The table of a compact mill joins two vacuum plates and a tool magazine to the saddle that moves them. Datum: the middle of the work area, y to the rear.
- Saddle: two strips at x ±168 to ±200, y -100 to 160; M6 threads at x ±185, y -60, 0 and 60; 6 mm dowels at x ±185, y 30.
- Two plates, each 500 x 200 mm, centred on y ±100, with M6 screws at x ±79 and ±221, 71 mm either side of each plate's middle.
- Each plate has ten ports, in two rows 16 mm apart over 400 mm. They need vacuum from one hose at x 226, on the plate's middle line; its elbow has an M8 thread. A port's screw shuts it on a flat surface 5 mm below the plate.
- Magazine: 524 x 26 mm, centred on y 234; M6 threads in its underside at x ±80 and ±220. The lead of its tool length sensor comes down through the table at x 246, y 234.
- Energy chain: its end bracket hangs under the table on two M4 screws, at x 219 and 233, y 204.
- Work of 50 kg, cutting force 160 N.
- Portal legs at x ±302.
- 300 a year.

This is a flat plate with many shallow features, so I rout it from 24 mm aluminium plate. It measures 530 x 460 mm, which takes plates and magazine and leaves 37 mm to each portal leg.

The saddle's strips leave a span of 336 mm. With 50 kg at its middle, a strip of table 260 mm wide sags 490 x 336³ / (48 x 69,000 x 299,500) = 0.02 mm, before the vacuum plates stiffen it.

Vacuum runs in the table itself. Under each plate lies a duct 470 x 24 mm and 5 mm deep, wide enough for both rows of ports, and its flat floor shuts them. A hole tapped M8 takes the hose's elbow and feeds it from below. Round the duct runs a groove 1.6 mm deep for a 2 mm seal, which the plate squeezes by 0.4 mm.

The saddle's screw heads are sunk from above and the magazine's from below.

CAD program (CadQuery, mm):

```python
"""Table, drawn where it sits in the mill: the brief's datum is at x 0, y 508, and z counts from the floor."""

import math
import cadquery as cq


def pair(half, middle=0):
    return (middle - half, middle + half)


def row(count, pitch, middle=0):
    return [middle + (k - (count - 1) / 2) * pitch for k in range(count)]


PITCH = {4: 0.7, 6: 1}
TAP_DRILL = {4: 3.3, 6: 5}
CLEARANCE = {6: 6.6}
COUNTERBORE = {6: 11}
TABLE_TOP, VACUUM_THICK, TABLE_THICK = 940, 18, 24
TABLE_FACE = TABLE_TOP - VACUUM_THICK
TABLE_LOW = TABLE_FACE - TABLE_THICK
WORK_FRONT, WORK_SIZE = 308, (500, 400)
WORK_Y = WORK_FRONT + WORK_SIZE[1] / 2
TABLE_HALF, TABLE_Y = 265, (WORK_FRONT - 3, WORK_FRONT + 457)
SADDLE_Y = WORK_Y + 30
TABLE_SCREWS = [(x, y) for x in pair(185) for y in row(3, 60, WORK_Y)]
TABLE_DOWELS = [(x, SADDLE_Y) for x in pair(185)]
VACUUM_Y = pair(WORK_SIZE[1] / 4, WORK_Y)
VACUUM_SCREWS = [(x, y) for middle in VACUUM_Y for x in pair(221) + pair(79) for y in pair(71, middle)]
DUCT = (470, 24, 5)
SEAL = (488, 42)
SEAL_GROOVE = (6, 1.6)
FEEDS = [(226, y) for y in VACUUM_Y]
MAGAZINE_Y = WORK_FRONT + 434
SENSOR_X = 246
SENSOR_WAY = 9
MAGAZINE_SCREWS = [(x, MAGAZINE_Y) for x in (-220, -80, 80, 220)]
SCREW_SINK = 9
Y_CHAIN_X = FEEDS[0][0]
CHAIN_SCREWS = [(x, 712) for x in pair(7, Y_CHAIN_X)]

top = cq.Workplane("XY", origin=(0, 0, TABLE_FACE))
low = cq.Workplane("XY", origin=(0, 0, TABLE_LOW))


def tapped(body, plane, points, way, size, depth):
    """Blind threads, with the tap drill's hole three pitches deeper."""
    drilled = depth + math.ceil(3 * PITCH[size])
    body = body.copyWorkplane(plane).pushPoints(points).circle(size / 2).cutBlind(way * depth)
    return body.copyWorkplane(plane).pushPoints(points).circle(TAP_DRILL[size] / 2).cutBlind(way * drilled)


def pocket(y, width, height, radius, depth):
    """A block with rounded corners, sunk into the table's face."""
    return (
        cq.Workplane("XY", origin=(0, y, TABLE_FACE))
        .rect(width, height)
        .extrude(-depth)
        .edges("|Z")
        .fillet(radius)
    )


def seal_frame(width, y, depth):
    """A frame of that width along the line of the duct's seal."""
    outer = pocket(y, SEAL[0] + width, SEAL[1] + width, 12 + width / 2, depth)
    inner = pocket(y, SEAL[0] - width, SEAL[1] - width, 12 - width / 2, depth)
    return outer.cut(inner)


table = (
    cq.Workplane("XY", origin=(0, sum(TABLE_Y) / 2, TABLE_LOW))
    .rect(2 * TABLE_HALF, TABLE_Y[1] - TABLE_Y[0])
    .extrude(TABLE_THICK)
    .edges("|Z")
    .fillet(4)
)
for y in VACUUM_Y:
    table = table.cut(pocket(y, DUCT[0], DUCT[1], 8, DUCT[2]))
    table = table.cut(seal_frame(SEAL_GROOVE[0], y, SEAL_GROOVE[1]))

table = table.copyWorkplane(low).pushPoints(FEEDS).circle(8 / 2).cutBlind(TABLE_THICK)
table = tapped(table, low, CHAIN_SCREWS, 1, 4, 9)
table = tapped(table, top, VACUUM_SCREWS, -1, 6, 12)
table = (
    table.copyWorkplane(top)
    .pushPoints(TABLE_SCREWS)
    .cboreHole(CLEARANCE[6], COUNTERBORE[6], SCREW_SINK)
)
table = (
    table.copyWorkplane(low)
    .pushPoints(MAGAZINE_SCREWS)
    .circle(COUNTERBORE[6] / 2)
    .cutBlind(SCREW_SINK)
    .copyWorkplane(low)
    .pushPoints(MAGAZINE_SCREWS)
    .circle(CLEARANCE[6] / 2)
    .cutBlind(TABLE_THICK)
)
table = table.copyWorkplane(low).pushPoints(TABLE_DOWELS).circle(6 / 2).cutBlind(TABLE_THICK)
table = table.copyWorkplane(low).pushPoints([(SENSOR_X, MAGAZINE_Y)]).circle(SENSOR_WAY / 2).cutBlind(TABLE_THICK)

result = table
```
